The steering angle of a tug's drive module is read by an encoder. This gear turns the encoder from the module's toothed rim.

- Rim: steel, 104 teeth, module 1.5, 20° pressure angle, 12 mm high. Datum: its underside, z 0.
- Encoder axis: parallel, 97.5 mm from the rim's axis.
- Encoder shaft: 6 mm, hanging down to z 1, with a flat 2.5 mm from its axis. The underside of the encoder's flange is at z 23.
- Travel: ±108° of the rim, at 45°/s. Load: the encoder's friction only.
- The reading serves safety, so the gear must not slip on the shaft.
- No relubrication. 240 a year.

The distance settles the tooth count: 2 × 97.5 / 1.5 − 104 = 26 teeth. The encoder then turns four times as far as the module, ±432°, at 30 rpm.

With almost no load, free-machining brass is strong enough and runs well dry on the steel rim. The gear is turned from rod, reamed to 6 mm, hobbed and tapped.

The teeth are 10 mm wide and sit at z 1 to 11, inside the rim's height with 1 mm to spare at each edge. Each gear's teeth are thinned by 0.08 mm; together that is 0.16 mm on the rim's 78 mm pitch radius, or 0.12° of steering angle.

Above the teeth is an 18 mm hub, 8 mm long, which ends 4 mm below the encoder. It takes two M4 set screws at right angles: one bears on the shaft's flat, the other backs it up.

CAD program (CadQuery, mm):

```python
"""Angle pinion. Its z 0 is the underside of its teeth, which sits at the brief's z 1."""

from math import acos, cos, degrees, pi, radians, sin, tan
import cadquery as cq


def polar(r, angle):
    return (r * cos(radians(angle)), r * sin(radians(angle)))


BACKLASH = 0.08
ANGLE_MODULE = 1.5
ANGLE_TEETH = 26
ANGLE_PINION_W, ANGLE_SET_Z = 10, 14


def teeth(module, count):
    """Involute spur teeth at 20 degrees, the first on +x."""
    pitch = module * count / 2
    base, root, tip = pitch * cos(radians(20)), pitch - 1.25 * module, pitch + module
    involute = lambda r: tan(acos(min(base / r, 1))) - acos(min(base / r, 1))
    half = lambda r: degrees((pi * module / 2 - BACKLASH) / 2 / pitch + involute(pitch) - involute(r))
    low = max(base, root)
    middle = (low + tip) / 2
    outline = cq.Workplane("XY").moveTo(*polar(root, -half(low)))
    for k in range(count):
        turn = 360 * k / count
        if low > root:
            outline = outline.lineTo(*polar(low, turn - half(low)))
        outline = (
            outline
            .threePointArc(polar(middle, turn - half(middle)), polar(tip, turn - half(tip)))
            .threePointArc(polar(tip, turn), polar(tip, turn + half(tip)))
            .threePointArc(polar(middle, turn + half(middle)), polar(low, turn + half(low)))
        )
        if low > root:
            outline = outline.lineTo(*polar(root, turn + half(low)))
        outline = outline.threePointArc(
            polar(root, turn + 180 / count), polar(root, turn + 360 / count - half(low))
        )
    return outline.close()


def make_angle_pinion():
    pinion = (
        teeth(ANGLE_MODULE, ANGLE_TEETH)
        .extrude(ANGLE_PINION_W)
        .union(cq.Workplane("XY").circle(18 / 2).extrude(18).faces(">Z").edges().chamfer(0.5))
        .cut(cq.Workplane("XY").circle(6 / 2).extrude(18))
    )
    along_x = cq.Workplane("YZ", origin=(0, 0, ANGLE_SET_Z)).circle(4 / 2).extrude(10)
    along_y = cq.Workplane("XZ", origin=(0, 0, ANGLE_SET_Z)).circle(4 / 2).extrude(-10)
    return pinion.cut(along_x).cut(along_y)


result = make_angle_pinion()
```
